- Holds a drone's speed controller up against its seat, under the motor pod.
- The controller is a potted disc, 88 mm across and 15 mm high, 105 g. Its lower face gives off heat and should stay in the air stream.
- Datum: the disc's axis. Two M3 screws, 25 mm long, come from below at y = ±37, pass through the disc and end in the seat.
- The seat above is 92 mm across; the pod should look and feel continuous, without sharp edges.
- Rain and spray must drain off.
- Vibration; up to 3.4 g.
- 240 needed each year.

The controller weighs 105 g, so at 3.4 g the cap holds only about 3.5 N. What matters is that it spreads the screws' grip over the potted case and leaves the case open to the air.

I make it a shallow ring, turned from 6061-T6 hollow bar. It is 92 mm outside, flush with the seat, and bored to 88.4 mm, so the disc drops in with 0.2 mm all round. The rim is 8 mm high, including a 1.5 mm floor. It centres the lowest 6.5 mm of the disc and leaves the rest of its side bare.

The floor has a 66 mm opening. Through it the lower face is cooled. Water that runs down the disc's side does not get there: the disc lies on the floor all round, so the 0.2 mm gap inside the rim, 6.5 mm deep, would hold about 0.4 ml if it were left open. Holes would not empty so narrow a gap, so it is filled with neutral-cure silicone: the bore is smeared before the disc is put in, the screws are driven while the silicone is wet, and it is wiped flush with the top of the rim. Water then runs off over the rim. Disc and cap come off as one, and are replaced together. The land that remains is wide enough for the heads of the two M3 screws in their 3.4 mm holes. A 1 mm chamfer breaks the lower outside edge. The other edges, at the top of the rim, the opening and the screw holes, would be sharp if left square, which the brief rules out; they are broken by 0.3 mm. The part is clear anodised.

The model, in OpenSCAD:

```openscad
// Pod cap.

$fn = 192;

M3_HOLE = 3.4;
SEAT_D = 92;
ESC_D = 88;
ESC_SCREWS = 74;
CAP_H = 8;
CAP_FLOOR = 1.5;
CAP_BORE = ESC_D + 0.4;  // the gap round the disc is filled with silicone
CAP_CHAMFER = 1;
CAP_HOLE = 66;
EDGE_BREAK = 0.3;
eps = 0.01;

// A solid of revolution about z, from [diameter, z] corners.
module turned(profile) {
    rotate_extrude()
        polygon([for (p = profile) [p[0] / 2, p[1]]]);
}

// A screw hole through the floor, with both edges broken.
module screw_hole() {
    mouth = M3_HOLE + 2 * (EDGE_BREAK + eps);
    turned([
        [0, -eps],
        [mouth, -eps],
        [M3_HOLE, EDGE_BREAK],
        [M3_HOLE, CAP_FLOOR - EDGE_BREAK],
        [mouth, CAP_FLOOR + eps],
        [0, CAP_FLOOR + eps]
    ]);
}

ESC_HOLES = [for (s = [-1, 1]) [0, s * ESC_SCREWS / 2]];

module cap() {
    difference() {
        // opening and top of the rim have broken edges
        turned([
            [CAP_HOLE + 2 * EDGE_BREAK, 0],
            [SEAT_D - 2 * CAP_CHAMFER, 0],
            [SEAT_D, CAP_CHAMFER],
            [SEAT_D, CAP_H - EDGE_BREAK],
            [SEAT_D - 2 * EDGE_BREAK, CAP_H],
            [CAP_BORE + 2 * EDGE_BREAK, CAP_H],
            [CAP_BORE, CAP_H - EDGE_BREAK],
            [CAP_BORE, CAP_FLOOR],
            [CAP_HOLE + 2 * EDGE_BREAK, CAP_FLOOR],
            [CAP_HOLE, CAP_FLOOR - EDGE_BREAK],
            [CAP_HOLE, EDGE_BREAK]
        ]);
        for (p = ESC_HOLES)
            translate(p) screw_hole();
    }
}

cap();
```
